Six of these in a row drive a linear motor with no iron between its magnets.

- Magnets face each other across a 12 mm gap with 0.62 T. Poles follow at 30 mm pitch, and each magnet is 65 mm long across the travel.
- Three coils span four poles, so coils repeat every 40 mm.
- Resin will cover each face by 0.5 mm, and the resin needs 0.75 mm to the magnets.
- Across the travel there is room from -42.5 mm, where a circuit board stands, to +43 mm, where a steel wall stands, measured from the magnets' middle.
- Both wire ends leave towards the board, 10 mm apart, into 0.8 mm holes through its 1.6 mm.
- Each coil gets 1.2 A rms and must give 15.5 N on average with under 5 W of loss when cold.
- Volume: 480 a year.

The gap fixes the thickness: 12 - 2 x 0.75 - 2 x 0.5 = 9.5 mm. The coil pitch fixes the width: 39 mm leaves 1 mm to the next coil.

Within that, each side is 14 mm of winding round an eye of 54 x 11 mm. The side centres are then 25 mm apart, near the 30 mm pole pitch, so both sides push together. An overall length of 82 mm puts the end turns mostly outside the 65 mm magnets.

Enamelled copper wire of 0.63 mm is wound on a former, 280 turns. Winding starts from the middle of the wire, with 140 turns each way round in two halves side by side. Copper fills 280 x 0.312 / (14 x 9.5) = 0.66 of the section, which a layer winding can reach. The eye's corners are rounded at 3 mm for the wire.

With 62 mm of each side working in the field and a winding factor of 0.88, the force is 0.62 x 0.062 x 0.88 x 280 x 1.2 x √2 = 16 N. About 47 m of wire has 2.6 Ω, so the loss is 1.2² x 2.6 = 3.7 W. Both wire ends come out on the outside of the winding and go straight into the board. A coil wound from one end would leave its start in the eye, and led out over the face that 0.63 mm wire would stand out of the 0.5 mm of resin.

CAD program (build123d, mm):

```python
"""Coil."""

from build123d import *

COIL_L, COIL_W, COIL_T, COIL_BUILD, COIL_EYE_R = 82, 39, 9.5, 14, 3
LEAD_PITCH = 10
WIRE = 0.63
FORCER_ROOT = -42.5
BOARD_T = 1.6

with BuildPart() as coil:
    with BuildSketch():
        RectangleRounded(COIL_L, COIL_W, COIL_EYE_R + COIL_BUILD)
        RectangleRounded(COIL_L - 2 * COIL_BUILD, COIL_W - 2 * COIL_BUILD, COIL_EYE_R, mode=Mode.SUBTRACT)
    extrude(amount=COIL_T / 2, both=True)
    with BuildSketch(Plane.YZ.offset(FORCER_ROOT - BOARD_T)):  # start and finish leads
        with GridLocations(LEAD_PITCH, 1, 2, 1):
            Circle(WIRE / 2)
    extrude(amount=COIL_BUILD)

result = coil.part
```
